- Shows a mower's cutting height beside the adjusting knob, under a hatch.
- Datum: the top face of a fixed steel bridge, 20 mm wide, at the lift screw's axis; x along the bridge.
- Bridge: M4 threads at x 20 and 34. The lift screw, 12 mm thick, turns at x 0; a 21 mm washer sits at x 70.
- Pointer: an upright 6 mm rod at x 41, 14.5 mm to one side of the bridge's centre line. Its tip stands 47 mm over the bridge at a 30 mm cut and 67 mm at 50.
- The knob is 44 mm across, and fingers need room round it.
- Must stay legible through damp, clippings and wiping.
- 300 a year.

Paint or a sticker would wear off under wiping, so the marks are engraved by the same laser that cuts the blank. Stainless 304, 1.5 mm thick, then needs no coat to fill them.

One fold makes an angle. The foot, 33 mm long and 20 wide like the bridge, takes the two M4 screws and ends 7 mm short of the lift screw. The upright stands with its marked face at x 44.5. That is half a millimetre behind the pointer, so the reading hardly shifts with the eye, and 22.5 mm from the knob's rim for fingers.

Ticks stand at 47, 52, 57, 62 and 67 mm, one for every 5 mm of cut. They start at the edge beside the pointer. Those for 30, 40 and 50 are 14 mm long and the others 8, so they read without figures. The upright ends at 74 mm, just above the last tick.

The part in CadQuery (millimetres):

```python
"""Height scale. Stands on the bridge beside the knob; the pointer's end shows the cut, a tick every 5.

The origin lies on the bridge's top face and centre line at x 46, on the upright's back. Here -Y is up, Z points to the lift screw, and X runs across the bridge, away from the pointer.
"""

import cadquery as cq

DECK_Z = 99
CUT_Z = 40
CUT_LOW = 30
CUT_HIGH = 50
CARRIAGE_T = 8
BUSH_L = 70
BRIDGE_W = 20
BRIDGE_T = 15
SCALE_X, SCALE_H, SCALE_T, SCALE_FOOT = 46, 74, 1.5, 33
SCALE_SCREW_X, TICK_STEP, TICK_L, TICK_W = (20, 34), 5, (14, 8), 0.3
POINTER_L = 160
CLEAR = {4: 4.5, 5: 5.5, 6: 6.6, 8: 9, 10: 10.5, 12: 13, 16: 16.3}  # clearance holes

RISE, FALL = CUT_HIGH - CUT_Z, CUT_Z - CUT_LOW
CARRIAGE_Z = DECK_Z + 6 + FALL  # the heads of the cutter's screws are its lower stop
CUTTER_Z = CARRIAGE_Z + CARRIAGE_T
COLUMN_L = CUTTER_Z + BUSH_L + RISE - DECK_Z
BRIDGE_Z = DECK_Z + COLUMN_L
TICKS = [(CARRIAGE_Z + POINTER_L + cut - CUT_Z - BRIDGE_Z - BRIDGE_T, TICK_L[k % 2]) for k, cut in enumerate(range(CUT_LOW, CUT_HIGH + 1, TICK_STEP))]

t, w = SCALE_T, BRIDGE_W / 2
back = 2 * t  # the fold's outer radius; its inner radius is t

scale = (
    cq.Workplane("YZ")
    .moveTo(-SCALE_H, 0)
    .lineTo(-back, 0)
    .tangentArcPoint((0, back), relative=False)
    .lineTo(0, SCALE_FOOT)
    .lineTo(-t, SCALE_FOOT)
    .lineTo(-t, back)
    .tangentArcPoint((-back, t), relative=False)
    .lineTo(-SCALE_H, t)
    .close()
    .extrude(w, both=True)
)

screw_holes = (
    cq.Workplane("XZ")
    .pushPoints([(0, SCALE_X - x) for x in SCALE_SCREW_X])
    .circle(CLEAR[4] / 2)
    .extrude(t)
)
scale = scale.cut(screw_holes)

for height, length in TICKS:
    tick = cq.Workplane("XY").box(length, TICK_W, TICK_W, centered=(False, True, False))
    scale = scale.cut(tick.translate((-w, -height, t - TICK_W)))

result = scale
```
